Closes the filling hole in a lighter's base and stores one spare flint. Datum: outer face of the base, z into the tank.

- Base: recess Ø9 to z 1.4, then Ø8.4 to z 2.2, then an M6 x 0.75 thread to z 9.7.
- O-ring 6 x 1, fluororubber, to be squeezed 10 to 30%.
- Nothing may stand out of the base.
- Flint: 2.4 x 5, kept in by a separate M3 cap whose thread is 4.2 long below its head.
- Soft wadding fills the tank from z 15.2 up, and the cap's head stands 2.5 above the screw; everything must come out through the M6 thread.
- Opened with a coin at every refill; sits in petrol.
- Visible underneath, beside chromed brass. 2,000 a year.

The head is 8.8 across and 1.4 thick, so it lies flush in its recess and seats metal to metal on the step. That fixes the space for the O-ring at 0.8 and its squeeze at 20%, however hard the coin is turned. A 6 mm neck carries the ring. The coin slot is 1.6 wide and 0.8 deep; the thinnest euro coins are 1.67, so it must be widened for them.

About eight turns of thread engage, which suits frequent use in brass. A relief under the neck lets the thread be cut cleanly, and a lead chamfer helps it start.

The stem is hollow. A 2.5 bore, 9.4 deep from the top, holds the flint with 0.2 to spare under the cap, and its mouth is tapped M3. Above the thread the stem is 5 in diameter, so it passes the M6 hole. It is turned from C360 brass, slotted and chromed, with the threads masked.

CAD program (CadQuery, mm):

```python
"""Filler screw."""

import cadquery as cq

FLINT_BORE = 2.5
HEAD_D = 8.8
HEAD_H = 1.4
COIN_SLOT = (1.6, 0.8)
FILLER_D, FILLER_PITCH, FILLER_TOP, STORE_D, STORE_TOP, STORE_DEPTH = 6, 0.75, 10.2, 5, 12.7, 9.4
GLAND_H = 0.8
CAP_THREAD = 3
STORE_TAP = 5.2
THREAD_RELIEF = 0.9  # or 1.6 pitches
ON_FLOOR = (True, True, False)


def turned(*profile):
    """A solid of revolution about z from its (diameter, z) corners."""
    points = [(d / 2, z) for d, z in profile]
    return cq.Workplane("XZ").polyline(points).close().revolve(360, (0, 0), (0, 1))


def thread_profile(d, pitch, shoulder, tip):
    """A threaded end from its tip to its shoulder, with lead chamfer and relief."""
    way, core = (1 if shoulder > tip else -1), round(d - 1.3 * pitch, 1)
    relief, lead = shoulder - way * max(THREAD_RELIEF, 1.6 * pitch), (d - core) / 2
    return [(core, tip), (d, tip + way * lead), (d, relief), (core, relief), (core, shoulder)]


neck = HEAD_H + GLAND_H
screw = (
    turned((0, STORE_TOP), (STORE_D, STORE_TOP), *thread_profile(FILLER_D, FILLER_PITCH, neck, FILLER_TOP),
           (FILLER_D, neck), (FILLER_D, HEAD_H), (HEAD_D, HEAD_H), (HEAD_D, 0), (0, 0))
    .faces(">Z").workplane()  # store for the spare flint
    .cboreHole(FLINT_BORE, CAP_THREAD, STORE_TAP, STORE_DEPTH)
    .cut(cq.Workplane("XY").box(2 * HEAD_D, *COIN_SLOT, centered=ON_FLOOR))
)

result = screw
```
